An upright M8 × 1.25 stainless screw raises and lowers a mower's cutting deck by 40 mm. This part makes the deck follow the screw. Take z up from the lowest point allowed, on the screw's axis. The deck's arm is a plate from z 11 to 14 with a 13.4 mm hole round the screw. Two bosses, 6 mm across, hang from it at 13 mm on either side, with tips at z 2.5 and cored holes for 2.9 mm thread-forming screws. On one side, square to the line of the bosses, the arm's rear wall hangs from the plate down to z 3. Its inner face is 6.4 mm from the screw's axis at the plate and 6.6 mm at the bottom. Nothing may stand above z 14. The drive lifts with 80 N, or 200 N if the deck jams, at 3 mm/s. It moves a few times a week, inside a sealed housing, and nobody will grease it. We need 30,000 a year.

No grease and a stainless screw point to acetal, which slides dry on steel. The body is injection moulded with a cored hole, then drilled and tapped, because a tapped thread runs truer than a moulded one.

A flange 13.8 × 34 mm and 2.5 mm thick lies under the two bosses. When the screw lifts, the flange pushes up on the bosses directly, and the two small screws are loaded only when the deck is forced down.

The collar rises through the arm's hole to z 13. The hole alone would take a collar 12.8 mm across at the top, with 0.3 mm all round, but the arm's rear wall would not. At z 10 that collar's radius is 6.45 mm and the wall stands at 6.42 mm, so they would overlap by 0.03 mm and the nut would push the deck against its guides. The collar is therefore 12.1 mm across at the top. That gives 0.3 mm of play at the wall and leaves 2 mm of acetal round the thread, so the guides, not the nut, locate the deck.

The collar's top at z 13 gives 13 mm of thread, about ten turns. At 200 N the pressure on the flanks is 200 / (10 × 15.6 mm²) = 1.3 MPa, which is low for acetal.

The part in CadQuery (millimetres):

```python
"""Lift nut. Heights are the mower's, with the deck at its highest: z 169 here is z 0 in the brief."""

from math import radians, tan
import cadquery as cq

WALL = 2.5
DRAFT = 1
SMALL_CLEAR = 3.3
CUP_TOP = 183
NUT_Z = 169
NUT_SCREWS = (-13, 13)


def oblong(width, length, radius):
    return cq.Sketch().rect(width, length).vertices().fillet(radius)


def post(d, tip, root, draft=DRAFT):
    """A boss: d across at its tip, wider toward its root."""
    root_radius = d / 2 + abs(root - tip) * tan(radians(draft))
    return (
        cq.Workplane("XZ")
        .polyline([(0, tip), (d / 2, tip), (root_radius, root), (0, root)])
        .close()
        .revolve(360, (0, 0), (0, 1))
    )


plate = (
    cq.Workplane("XY", origin=(0, 0, NUT_Z))
    .placeSketch(
        oblong(13.8, 34, 5),
        oblong(13.8 - 2 * 0.05, 34 - 2 * 0.05, 5 - 0.05).moved(cq.Location(cq.Vector(0, 0, WALL))),
    )
    .loft(ruled=True)
)

nut = plate.union(post(12.1, CUP_TOP - 1, NUT_Z + 1))  # clears the arm's rear wall by 0.3
nut = nut.faces("<Z").workplane(origin=(0, 0, NUT_Z)).hole(8)  # M8
nut = (
    nut.faces("<Z")
    .workplane(origin=(0, 0, NUT_Z))
    .pushPoints([(0, y) for y in NUT_SCREWS])
    .hole(SMALL_CLEAR)
)

result = nut
```
